The dust bin of a robot vacuum has a hinged lid, and air mustn't leak in round it while the blower holds the bin 1 kPa below the room. Design the seal between lid and bin; 200,000 a year.

Datum is the robot's centre, with z 70 mm at the lid's underside. Inside its rim the bin's mouth has sides at x ±95.9 mm, a straight front at y 73.55 mm and a rear arc of 156.9 mm radius, with 1.5 mm corners. A collar under the lid follows the mouth, 2.06 mm inside it at the lid and, with its draft, 2.1 mm inside it at its foot, z 66.3 mm. The seal is fixed to that collar.

The lid swings about its front edge. It has to close with light finger pressure, and people rinse the bin.

Squeezing a solid ring round this long a joint would make the lid hard to shut, so the seal is a thin lip that only bends. It is injection moulded in TPE, which is soft, washable and comes out as one ring without a joint. It is bonded to the collar.

The ring is 3.5 mm high. Its heel, 1.5 mm high, leaves no gap on the collar: its hole has the size of the collar's foot, and is up to 0.02 mm a side tight above it. The soft ring stretches over that, on a thin film of adhesive, and the heel stays clear of the bin. From there a lip 1 mm thick flares upward and outward at 19°. Free, its edge is 0.45 mm larger than the mouth on every side, so the bin's wall bends it in. The narrow end enters first and guides the rest.

The groove behind the lip opens upward, to the room's air. When the blower runs, that air presses the lip against the wall, so suction tightens the seal. The lip ends 0.2 mm below the lid and can move freely.

The model, in build123d:

```python
"""Lid seal. A flared lip, 1 thick, that the bin's wall bends in.

x and y are measured from the robot's centre; z = 0 is the seal's lower edge, at z 66.3 on the robot.
"""

from math import sqrt
from build123d import *

WALL = 3
COVE = WALL / 2
R_BODY = 160
Y_BIN = 71
BIN_UPPER = 98.9
SEAL_H, SEAL_SEAT, SEAL_BEND = 3.5, 2.1, 0.45
BIN_FRONT = 0.85 * WALL  # the front wall at its top
ADD = Mode.ADD
CUT = Mode.SUBTRACT
ARC = "arc"


def outline(*points, radius=0):
    """A closed outline; a point marked ARC is the middle of an arc between its neighbours."""
    if sum(a[0] * b[1] - a[1] * b[0] for a, b in zip(points, (*points[1:], points[0]))) < 0:
        points = points[::-1]
    edges = []
    for before, point, after in zip((points[-1], *points), points, (*points[1:], points[0])):
        if ARC in point:
            edges.append(Edge.make_three_point_arc(before, point[:2], after))
        elif ARC not in after:
            edges.append(Edge.make_line(point, after))
    with BuildSketch() as sketch:
        add(Face(Wire(edges)))
        if radius:
            fillet(sketch.vertices(), radius)
    return sketch.sketch


def pad(sketch, start, end, draft=0, mode=ADD, on=Plane.XY, rim=0):
    """Extrudes a sketch from start to end along the plane's normal; the draft narrows it toward the end, and rim rounds it there."""
    with BuildPart() as prism:
        extrude(sketch, amount=abs(end - start), taper=draft)
        if rim:
            fillet(prism.edges().group_by(Axis.Z)[-1], rim)
    add(on.offset(start) * (prism.part if end > start else prism.part.mirror(Plane.XY)), mode=mode)


def bin_plan(inset, front, radius=0):
    x, r = BIN_UPPER - inset, R_BODY - 0.1 - inset
    y = sqrt(r * r - x * x)
    return outline((-x, front), (x, front), (x, y), (0, r, ARC), (-x, y), radius=radius)


def bin_mouth(gap):
    """The inside of the bin at its rim, less a gap all round."""
    return bin_plan(WALL + gap, Y_BIN + BIN_FRONT + gap, max(COVE - gap, 0))


flare = 19
with BuildPart() as seal:
    pad(bin_mouth(-SEAL_BEND), SEAL_H, 0, flare)
    pad(bin_mouth(1 - SEAL_BEND), SEAL_H, 1.5, flare, CUT)
    pad(bin_mouth(SEAL_SEAT), 0, SEAL_H, mode=CUT)

result = seal.part
```
